The press arm of a leg press is a bent 60 mm tube that passes behind its own pivot. Two equal plates, one on each side of the tube, must tie it to the pivot's hub and also end the stroke.

From the pivot, x to the rear and z up, with the arm at rest:
- The hub is 33.7 mm in diameter, at 0, 0.
- The tube's bend has a centreline radius of 150 about x 150, z 192. Above it the tube runs straight up.
- The arm swings 43°, its top going forward. It must then land on a fixed flat that leans 70° from the floor. Use the strip from x 19, z −101 to x 28, z −77, which the frame backs.

Fixed side plates stand 67 mm from the middle plane. In the worst case the stop takes the whole push, 1,560 N m for the pair. All joints are welded. 3,000 plates a year.

The stop decides this plate. Its strip has a lever of about 76 mm, so 1,560 N m gives 20.5 kN, or just over 10 kN on each heel. I use 8 mm S355. The stress at the waist above the heel is estimated at 250 to 300 MPa and has to be tested.

The heel's face is the given strip turned back by 43°, so it lands flat. The waist's corners have radii of 30 and 40 mm to keep the stress from peaking.

The plate lies flat against the tube's side. Its concave edge has a radius of 147 mm about the bend's centre, so it covers the line of contact by 3 mm and leaves a corner for the weld. The hub's hole is 34 mm, 0.3 over the hub. There are also three 13 mm holes and one of 30.

It is a flat laser-cut piece, coated with the arm.

The model, in CadQuery:

```python
"""Gusset, with x to the rear and y up (the brief's z). The origin is on the floor, 115 mm below the pivot."""

from math import cos, radians, sin, tan
import cadquery as cq


def rotate(vector, angle):
    a = radians(angle)
    return cq.Vector(vector.x * cos(a) - vector.y * sin(a), vector.x * sin(a) + vector.y * cos(a))


def polar(length, angle):
    return rotate(cq.Vector(length, 0), angle)


THICK = 6
HEAVY = 8
BEND_R = 150
FIT_UP = 0.3
FOOT_R = 8
FRONT_X = 11
FRONT_ANGLE = 70
PRESS_PIVOT = cq.Vector(0, 115)
HUB_D = 33.7
HUB_HOLE = HUB_D + FIT_UP
ELBOW = cq.Vector(BEND_R, 307)
STROKE = 43  # degrees, 440 at the feet
FOOT_BEND = cq.Vector(FRONT_X + FOOT_R * tan(radians(FRONT_ANGLE / 2)), THICK)
HEEL = [PRESS_PIVOT + rotate(FOOT_BEND + polar(up, FRONT_ANGLE) - PRESS_PIVOT, -STROKE) for up in (8, 34)]


def outline(*corners):
    """Returns a polygon sketch; a corner is (x, y) or (x, y, radius)."""
    points = [c[:2] for c in corners]
    sketch = cq.Sketch().polygon(points + points[:1])
    for x, y, radius in (c for c in corners if len(c) == 3):
        sketch = sketch.reset().vertices(cq.selectors.NearestToPointSelector((x, y, 0))).fillet(radius)
    return sketch.reset()


def xy(point):
    return point.x, point.y


profile = (
    outline((6, 308), (-40, 274, 50), (-28, 190, 200), (-31, 116, 40), (-28, 84, 40), (-62, 44, 8), (*xy(HEEL[0]), 3), (*xy(HEEL[1]), 10),
            (14, 68, 30), (74, 124, 90), (130, 138, 8), (135, 170))
    .push([xy(ELBOW)]).circle(BEND_R - 3, mode="s").reset()
    .push([xy(PRESS_PIVOT)]).circle(HUB_HOLE / 2, mode="s").reset()
    .push([(-19, 254), (-13, 211), (-10, 165)]).circle(13 / 2, mode="s").reset()
    .push([(29, 152)]).circle(30 / 2, mode="s").reset()
)

result = cq.Workplane("XY").placeSketch(profile).extrude(HEAVY)
```
